- Seals a spray nozzle's body to the block that feeds it, near a hot casting die.
- Datum: centre of the body's flat back, 50 × 50 mm; positions are (x, z) in mm.
- Three 3 mm ports cross the joint: air at (−10, 18) and (−13, −10), release agent at (4, −4).
- The body's back also has two open grooves, 3 mm wide, which this piece must close: agent from (4, 5) to (−13, 12), air from (−10, 18) to (4, 18).
- Two M4 screws pass through at (−21, 20) and (19, −18).
- Air up to 6 bar; water-based release agent at 3 bar.
- 1,200 a year, six to a machine.

O-rings would seal the ports but not the two grooves, so I use a flat sheet over the whole 50 × 50 mm face. The rubber itself forms the fourth wall of each groove. Between the air and agent grooves 3.7 mm of land remains, enough to keep them apart.

The material is FKM, which stands the heat by the die and the water-based agent. The sheet is 1 mm thick and is squeezed by 0.15 mm. That takes up small errors in the two faces without pushing much rubber into the grooves.

Port holes are 3.5 mm, so the rubber stands back 0.25 mm all round and doesn't creep over the 3 mm ports. Screw holes are 4.5 mm. There are none where the grooves begin and end, apart from the air inlet. At 1,200 a year laser cutting from sheet, with the toxic fumes drawn off, needs no punch tool.

The part in CadQuery (millimetres):

```python
"""Nozzle gasket. The origin is the centre of the body's front; the brief's datum, on its back, is at y = 26, and the sheet lies from there to y = 27."""

import cadquery as cq

CLEARANCE = {4: 4.5, 5: 5.5, 6: 6.6, 8: 9, 10: 11, 12: 13.5, 16: 17.5}  # ISO 273, medium
MODULE_W = 50
MODULE_T = 26
GASKET_T = 1
ATOMISER, BLOWER, NEEDLE, MODULE_SCREWS = (4, 12), (-12, -10), (-13, 12), [(-21, 20), (19, -18)]
AGENT_IN = (ATOMISER[0], -4)
AIR_IN = (-10, 18)
GASKET_PORT = 3.5
MODULE_PORTS = [AIR_IN, (NEEDLE[0], BLOWER[1]), AGENT_IN]


def across_y(y):
    """The workplane (x, z) at this y; it faces -y."""
    return cq.Workplane("XZ", origin=(0, y, 0))


gasket = (
    across_y(MODULE_T)
    .rect(MODULE_W, MODULE_W)
    .pushPoints(MODULE_PORTS)
    .circle(GASKET_PORT / 2)
    .pushPoints(MODULE_SCREWS)
    .circle(CLEARANCE[4] / 2)
    .extrude(-GASKET_T)
)

result = gasket
```
